The four legs of a folding side table turn on one axle. Positions are from its middle.

- Legs: wooden, 18 mm thick and 36 mm deep, centred 179 and 198.6 mm to each side. They will be drilled to suit and have no bushes.
- At proof load the two legs of a pair push on the axle in opposite directions, 197 N each.
- Something at each end must keep the legs on. Another part swings past 5.4 mm outside the outer leg's face.
- The axle must come out for repair, with common hand tools.
- It shows between the legs, in normal rooms.
- Yearly quantity: 1,500.

Opposite pushes at 19.6 mm between leg centres bend the axle with up to 197 x 19.6 = 3.9 Nm. At 6 mm diameter that is 182 MPa, against a yield of 355 MPa for bright-drawn steel of S355 strength. At 5 mm it would be 315 MPa, too close. The wood sees 197 / (6 x 18) = 1.8 MPa.

The rod stays plain over its full length, since thread crests would cut into the legs' holes. It is 415.2 mm long and ends flush with the outer legs. Each end is drilled 13 mm deep and tapped M4 for 10 mm, so a low-headed screw and a wide washer can hold the legs within the 5.4 mm gap and come off with a hexagon key.

Drawn rod needs only sawing, drilling and tapping in a jig. Blackening gives it a dark finish between the legs.

The part in CadQuery (millimetres):

```python
"""Pivot rod."""

import cadquery as cq

THICK = 18
HANDLE_L = 300
PLAY = 0.75                         # on each side of an inner batten
SHIM_T = 0.5
ROD_D = 6
END_SCREW_D = 4
END_TAP_DEPTH, END_PILOT, END_HOLE_DEPTH = 10, 3.3, 13
WASHER_T = 1.6
INNER_BATTEN_X = HANDLE_L / 2 + PLAY + THICK / 2
INNER_LEG_X = INNER_BATTEN_X + THICK + PLAY + SHIM_T
OUTER_LEG_X = INNER_LEG_X + THICK + WASHER_T
ROD_END = OUTER_LEG_X + THICK / 2

rod = cq.Workplane("XY").circle(ROD_D / 2).extrude(ROD_END, both=True)
for end in (">Z", "<Z"):
    rod = (
        rod.faces(end).workplane().hole(END_SCREW_D, END_TAP_DEPTH)
        .faces(end).workplane().hole(END_PILOT, END_HOLE_DEPTH)
    )

result = rod
```
